- Body of a 29 kg tracked outdoor robot (36 kg with its console), IP62; 40 a year.
- Datum: middle of the underside, x forward, z up. Outer side faces at y ±135; the left side is the right turned 180° about z.
- Right side (x, z): axle pilots 34 at (−282, 38.5) and, adjustable ±6 in x, (282, 38.5), each with M4 at ±14, ±23. M4 for roller rail: x ±38, ±93, ±148, z 16; battery mount: x −95, 125, z 58; tensioner: x 232.5, z 26.5, 50.5. Battery socket 18 at (−70, 58).
- Lid gasket at z 95; M4 at x ±65, ±155, ±245, y ±117.
- Floor M4: tray, 200 wide, on press-in standoffs 7.1, x −176, 96, y ±91; on press-in studs, fuse x −208, y 18, 86; resistor x −240.5, −203.5, y −67.5, −32.5.
- End closures 264 wide, profile (296, 0) (311, 0) (335, 24) (335, 78) (298, 95) (262, 95).
- Axle load: 200 N, 55 outboard.

Floor, sides and rims come from one blank of 3 mm 5052-H32, laser cut and folded with a 4 mm inside radius. This alloy bends and welds well, and the long edges need no seam.

An axle's 200 N at 55 mm bends the side by 11 N m. Over the 72 mm that the axle's flange covers, that is 11,000 / (72 x 3² / 6) = 102 MPa, about half the yield strength of the sheet as bought. But the end closures' seams run beside the flange, and welding leaves only some 65 MPa there. The side still holds, because floor and closure support it 95 mm apart, with 11,000 / 95 = 116 N each. Where the flange's seat ends, 30 mm below the rim, that bends the sheet by 116 x 30 = 3,480 N mm, or 32 MPa.

The sides run on past the floor as ears in the end closures' profile, so each closure is welded in between them. The bend reliefs are 1.5 mm slits in line with those seams, and are welded shut with them.

The rims are 28 mm wide. They carry the lid's screws and leave 214 mm between them, so the 200 mm tray drops in.

A 3 mm sheet is thin for M4 threads, so the rail, battery, tensioner and lid screws get 5.4 mm holes for self-clinching nuts. The adjustable axle gets slots 12 mm longer than the fixed axle's holes.

The model, in CadQuery:

```python
"""Hull tub. Here z is measured from the ground, 48 mm below the underside."""

import math
import cadquery as cq

BOTH = (-1, 1)


def grid(us, vs):
    return [(u, v) for u in us for v in vs]


def corners(u, v):
    return grid((-u, u), (-v, v))


CLEARANCE = {2: 2.4, 2.5: 2.9, 3: 3.4, 4: 4.5, 5: 5.5, 6: 6.6}  # ISO 273, medium
CLINCH_HOLE = 5.4  # for M4 self-clinching nuts
WHEELBASE = 564
WHEEL_D = 160
BELT_T = 3.5
CLEAT_H = 3
AXLE_Z = WHEEL_D / 2 + BELT_T + CLEAT_H
BRACKET_X = 93
BRACKET_HULL_SCREWS = grid((-55, 0, 55), (64,))
SHEET = 3
BEND_R = 4
HULL_Y, BELLY_Z, RIM_Z, RIM_W = 135, 48, 143, 28
FLOOR_END, RIM_END, NOSE_X = 296, 262, 335
RELIEF_SLIT = SHEET / 2  # the root gap of the seam that closes it
SLOPE_TOP, SLOPE_FOOT = (298, RIM_Z), (NOSE_X, 126)
END_PATH = [(311, BELLY_Z), (NOSE_X, 72), SLOPE_FOOT, SLOPE_TOP]
LATCH_X, DECK_SCREW_Y = 65, 117
DECK_SCREWS = grid((-245, -155, -LATCH_X, LATCH_X, 155, 245), (-DECK_SCREW_Y, DECK_SCREW_Y))
BOX_X = 15
BOX_Z = 106
BAY_SCREWS = grid((-110, 110), (0,))
SOCKET_X = -85
AXLE_SCREWS, AXLE_PILOT, AXLE_TRAVEL = corners(14, 23), 34, 6
JACK_X = -49.5
JACK_SCREWS = grid((JACK_X,), (-12, 12))
TRAY_X = -40
TRAY_SCREWS = corners(136, 91)
MAIN_FUSE_AT = (-208, 52)
MAIN_FUSE_STUDS = grid((0,), (-34, 34))
RESISTOR_AT = (-222, -50)
RESISTOR_STUDS = corners(18.5, 17.5)


def folded(level, up, end, width):
    """A flat strip at the given level with its bend into the right side; up is the way from its outer face into the hull."""
    radius = BEND_R + SHEET
    y, z = radius - HULL_Y, level + up * radius  # the centre of the bend
    k = math.sqrt(0.5)
    return (
        cq.Workplane("YZ", origin=(-end, 0, 0))
        .moveTo(y - radius, z)
        .threePointArc((y - radius * k, z - up * radius * k), (y, level))
        .lineTo(width - HULL_Y, level)
        .lineTo(width - HULL_Y, level + up * SHEET)
        .lineTo(y, level + up * SHEET)
        .threePointArc((y - BEND_R * k, z - up * BEND_R * k), (y - BEND_R, z))
        .close()
        .extrude(2 * end)
    )


def side_holes():
    """The holes in the hull's right side, as (x, z, diameter, how much longer than that a slot is). The left side is the same, turned end for end."""
    holes = []
    for x, travel in ((-WHEELBASE / 2, 0), (WHEELBASE / 2, 2 * AXLE_TRAVEL)):  # the idler sits on slots
        holes += [(x, AXLE_Z, AXLE_PILOT + 0.3, travel), *((x + u, AXLE_Z + v, CLEARANCE[4], travel) for u, v in AXLE_SCREWS)]
    holes += [(x, z, CLINCH_HOLE, 0) for x, z in side_nuts()]
    return holes + [(BOX_X + SOCKET_X, BOX_Z, 18.5, 0)]


def side_nuts():
    return [(s * BRACKET_X + x, z) for s in BOTH for x, z in BRACKET_HULL_SCREWS] + [(BOX_X + x, BOX_Z + z) for x, z in BAY_SCREWS] + \
           [(WHEELBASE / 2 + x, AXLE_Z + z) for x, z in JACK_SCREWS]


def side_plane():
    """The inner face of the right side, looking outwards."""
    return cq.Workplane("XZ", origin=(0, SHEET - HULL_Y, 0))


def side_plate():
    """The flat of a hull side between its bends, with ears that close the ends. Its bend reliefs are slits in line with the ends' butt seams, and are welded shut with them."""
    outline = END_PATH + [(-x, z) for x, z in END_PATH[::-1]]
    plate = side_plane().polyline(outline).close().extrude(SHEET).edges("|Y").fillet(BEND_R + SHEET)
    for end, level in ((FLOOR_END, BELLY_Z), (RIM_END, RIM_Z)):
        bend = side_plane().center(0, level).rect(2 * (end + RELIEF_SLIT), 2 * (BEND_R + SHEET)).extrude(SHEET)
        slits = (
            side_plane()
            .pushPoints([(s * (end + RELIEF_SLIT / 2), level) for s in BOTH])
            .rect(RELIEF_SLIT, 2 * (BEND_R + SHEET + 2))
            .extrude(SHEET)
        )
        plate = plate.cut(bend).cut(slits)
    for x, z, d, slot in side_holes():
        hole = side_plane().pushPoints([(x, z)])
        hole = hole.slot2D(d + slot, d) if slot else hole.circle(d / 2)
        plate = plate.cut(hole.extrude(SHEET))
    return plate


def floor_studs():
    return [(at[0] + x, at[1] + y) for at, studs in ((MAIN_FUSE_AT, MAIN_FUSE_STUDS), (RESISTOR_AT, RESISTOR_STUDS)) for x, y in studs]


def drills(z, points, d):
    """Pins through a sheet whose lower face is at z."""
    return cq.Workplane("XY", origin=(0, 0, z)).pushPoints(points).circle(d / 2).extrude(SHEET)


half = (
    side_plate()
    .union(folded(BELLY_Z, 1, FLOOR_END, HULL_Y))
    .union(folded(RIM_Z, -1, RIM_END, RIM_W))
)
tub = half.union(half.rotate((0, 0, 0), (0, 0, 1), 180))
tub = (
    tub.cut(drills(RIM_Z - SHEET, DECK_SCREWS, CLINCH_HOLE))
    .cut(drills(BELLY_Z, [(TRAY_X + x, y) for x, y in TRAY_SCREWS], 7.1))
    .cut(drills(BELLY_Z, floor_studs(), 4))
)

result = tub
```
